The elbow casting of a small robot arm is open at the back so that fitters can reach screws, motor plugs and cable ties inside. This piece closes it. The casting is 81 mm wide and narrows by 1° from its middle to both sides. Its back follows a 53.5 mm radius about the elbow's axis, then runs tangentially to a hump 76 mm from that axis. The casting is set back 3 mm behind a line from 16 mm behind and 50 mm below the axis to 32 mm ahead and 75 mm above it. Bars there, about 7 mm thick, one under the round and one on the hump, can take threads. The elbow folds between two cheeks with 2.5 mm to spare each side, so nothing may stand proud. It sees knocks from hands only. 50 a year.

Nothing may stand proud, so the cap fills the 3 mm setback exactly and continues the casting's round back and hump. A folded sheet can't follow the 1° taper to both sides, and a mould isn't worth having for 50. I print it in PA12 powder and paint it with the arm.

The wall is 3 mm throughout. A gap along the seam to the casting takes up the tolerances of both pieces and the paint. It is 0.5 mm in the middle and grows to 1.2 mm at the sides, because the casting's edge tapers there and the cap's is cut straight.

Four M3 countersunk screws go into the bars, two under the round and two on the hump, each pair 40 mm apart. Their heads sink 1.7 mm and leave 1.3 mm of nylon beneath, enough for a cover that carries nothing. With screws at both ends of the curve, the cap is drawn down onto its seat and can't spring open in the middle.

CAD program (build123d, mm):

```python
"""Elbow cap. Flush with the elbow's back. Behind it lie screws, motor plugs and cable ties.

The origin is on the elbow's axis, midway between the sides; x points ahead and y down, so the hump lies toward -y.
"""

import math
from build123d import *

draft = 1
elbow_d = 107
elbow_half = 40.5
elbow_face = 76
hump_top = -76
hump_x = 8
elbow_under = 41
elbow_cap_t = 3
elbow_cap_seam = ((-16, 50), (32, -75))
elbow_cap_gap = 0.5
elbow_cap_angle = 118
elbow_cap_x = 22
elbow_cap_z = 20
CLEAR = {3: 3.4, 4: 4.5, 5: 5.5, 6: 6.6, 8: 9}
slope = math.tan(math.radians(draft))
BASE = (Align.CENTER, Align.CENTER, Align.MIN)
CUT, KEEP = Mode.SUBTRACT, Mode.INTERSECT
CENTRE = [(0, 0)]


def polar(r, angle, at=(0, 0)):
    return (at[0] + r * math.cos(math.radians(angle)), at[1] + r * math.sin(math.radians(angle)))


def places(at, z, on=Plane.XY):
    return Locations(*[on.location * Pos(x, y, z) for x, y in at])


def boss(d, z0, z1, at=CENTRE, on=Plane.XY, mode=Mode.ADD):
    with places(at, min(z0, z1), on):
        Cylinder(d / 2, abs(z1 - z0), align=BASE, mode=mode)


def bore(d, z0, z1, at=CENTRE, on=Plane.XY):
    boss(d, z0, z1, at, on, CUT)


def cone(d0, z0, d1, z1, at=CENTRE, on=Plane.XY, mode=Mode.ADD):
    (z0, d0), (z1, d1) = sorted([(z0, d0), (z1, d1)])
    with places(at, z0, on):
        Cone(d0 / 2, d1 / 2, z1 - z0, align=BASE, mode=mode)


def countersunk(size, mouth, end, at, on=Plane.XY):
    """A clearance hole for an ISO 10642 screw whose head is flush with mouth."""
    head, inward = 2.24 * size, math.copysign(1, end - mouth)
    bore(CLEAR[size], mouth, end, at, on)
    cone(head, mouth, CLEAR[size], mouth + inward * (head - CLEAR[size]) / 2, at, on, CUT)


def prism(sketch, z0, z1, on=Plane.XY, mode=Mode.ADD):
    extrude(on.offset(z0) * sketch, z1 - z0, dir=on.z_dir, mode=mode)


def drafted(sketch, z0, z1, angle=draft, mode=Mode.ADD):
    """The sketch at z0, narrowing toward z1."""
    solid = Solid.extrude_taper(sketch.face(), (0, 0, abs(z1 - z0)), angle)
    add(Pos(0, 0, z0) * (solid if z1 > z0 else solid.mirror(Plane.XY)), mode=mode)


def outline(points, r=0.0, only=None):
    """A polygon with its corners rounded: all of them, or those whose numbers are given."""
    with BuildSketch() as s:
        Polygon(*points, align=None)
        if r:
            chosen = [Vector(points[k]) for k in (only or range(len(points)))]
            fillet([v for v in s.vertices() if any((Vector(v) - p).length < 1e-4 for p in chosen)], r)
    return s.sketch


def radial(z, angle=0.0):
    """The plane whose z points outward from the Z axis at that height."""
    return Plane((0, 0, z), x_dir=(0, 0, 1), z_dir=(*polar(1, angle), 0))


elbow_cap_planes = [
    plane for z in (-elbow_cap_z, elbow_cap_z) for plane in (
        radial(z, elbow_cap_angle).offset(elbow_d / 2 - slope * elbow_cap_z), Plane((elbow_cap_x, hump_top + slope * elbow_cap_z, z), x_dir=(1, 0, 0), z_dir=(0, -1, 0)),
    )
]  # fmt: skip


def elbow_side(inset, face):
    r, corner = elbow_d / 2 - inset, (hump_x + inset * 0.4, hump_top + inset)
    tangent = math.degrees(math.atan2(corner[1], corner[0]) - math.acos(r / math.hypot(*corner)))
    under = math.degrees(math.asin((elbow_under - inset) / r))
    with BuildSketch() as s:
        with BuildLine():
            ThreePointArc(polar(r, under), (-r, 0), polar(r, tangent))
            Polyline(polar(r, tangent), corner, (face, corner[1]), (face, elbow_under - inset), polar(r, under))
        make_face()
        fillet([s.vertices().sort_by_distance(p)[0] for p in (corner, polar(r, under))], 6)
    return s.sketch


def behind_seam(gap=0.0):
    """The side of the seam on which the cap lies."""
    a, b = (Vector(p) for p in elbow_cap_seam)
    along = (b - a).normalized()
    back = along.rotate(Axis.Z, -90)
    return outline([tuple(p + back * depth)[:2] for p, depth in ((a - along * 30, gap), (a - along * 30, 100), (b + along * 30, 100), (b + along * 30, gap))])


with BuildPart() as part:
    drafted(elbow_side(0, elbow_face), 0, elbow_half)
    drafted(elbow_side(elbow_cap_t, elbow_face), 0, elbow_half, mode=CUT)
    prism(behind_seam(elbow_cap_gap), 0, elbow_half, mode=KEEP)
    mirror(about=Plane.XY)
    for plane in elbow_cap_planes:
        countersunk(3, 0, -elbow_cap_t - 1, CENTRE, plane)
        bore(2.24 * 3, 0, 1, on=plane)

result = part.part
```
